- Filling door at the back of a misting robot. Staff open it by hand every day.
- Opening: 268 × 386 mm in a 1.2 mm sheet. The door lies flush in it with an even 2 mm gap.
- Positions from the door's centre, seen from outside, right and up positive.
- Hinges: two concealed ones turn about an upright axis at −146 mm, 5.2 mm behind the outer face. Their arms are fixed to the door's back at −114 and −100 mm, 130 mm above and below centre. Swing: 110 degrees.
- Latch: a flush handle whose body, 73.6 × 19.6 mm with round ends, stands upright at (100, −5).
- Foam strip: 131 mm to the right, 10 mm wide and 6 mm thick, on a stop 17 mm behind the outer face. Shut, it is squeezed to 4 mm.
- Splashes of disinfectant, rough handling.
- 120 a year.

A flat sheet this size would bend when pulled at the latch, so the door is a shallow pan with a flange on all four sides. It is laser-cut from 1.2 mm DC01, folded and powder-coated, and matches the sheet around it.

With a 2 mm gap all round, the face measures 264 × 382 mm. The foam sets the flange's depth: the stop lies 17 mm behind the face and the foam should be 4 mm thick when shut, so the flanges are 13 mm deep. The right one presses straight on the foam.

Each flange ends 3 mm short of the corner. The bends then don't run into each other, and no corner has to be welded and ground.

The latch drops into an upright slot of 74 × 20 mm. The hinges' arms go on studs welded to the back, so the outer face has no other hole.

CAD program (FreeCAD, mm):

```python
"""Door. A shallow pan; its outer face lies on z = 0 and looks up."""

import FreeCAD as App
import Part
from FreeCAD import Vector

PANEL_T = 1.2
SKIN_BEND = 1.5
DOOR_W = 264
DOOR_H = 382
DOOR_Z = 467
DOOR_DEPTH = 13
LATCH_X, LATCH_Z, LATCH_W, LATCH_H = 100, 462, 26, 80


def rounded(across, along, top, r):
    """A block from the door's rim up to top, its two upper edges along y rounded to r."""
    block = Part.makeBox(across, along, top + DOOR_DEPTH, Vector(-across / 2, -along / 2, -DOOR_DEPTH))
    edges = [e for e in block.Edges
             if abs(e.CenterOfMass.z - top) < 1e-4 and abs(abs(e.CenterOfMass.x) - across / 2) < 1e-4]
    return block.makeFillet(r, edges)


def folded(across, along, t, r):
    """A sheet folded down at both sides, running along y; r is the inside radius."""
    return rounded(across, along, 0, r + t).cut(rounded(across - 2 * t, along, -t, r))


open_corner = 2 * (PANEL_T + SKIN_BEND) + 0.6
sides = folded(DOOR_W, DOOR_H - open_corner, PANEL_T, SKIN_BEND)
ends = folded(DOOR_H, DOOR_W - open_corner, PANEL_T, SKIN_BEND).rotated(Vector(0, 0, 0), Vector(0, 0, 1), 90)
door = sides.fuse(ends).removeSplitter()

latch_y = LATCH_Z - DOOR_Z
r = (LATCH_W - 6) / 2
half = (LATCH_H - 6) / 2
x0, x1 = LATCH_X - r, LATCH_X + r
y0, y1 = latch_y - half + r, latch_y + half - r
slot = Part.Wire([
    Part.LineSegment(Vector(x1, y0, 0), Vector(x1, y1, 0)).toShape(),
    Part.Arc(Vector(x1, y1, 0), Vector(LATCH_X, y1 + r, 0), Vector(x0, y1, 0)).toShape(),
    Part.LineSegment(Vector(x0, y1, 0), Vector(x0, y0, 0)).toShape(),
    Part.Arc(Vector(x0, y0, 0), Vector(LATCH_X, y0 - r, 0), Vector(x1, y0, 0)).toShape(),
])
door = door.cut(Part.Face(slot).extrude(Vector(0, 0, -PANEL_T)))

result = door
Part.show(result)
```
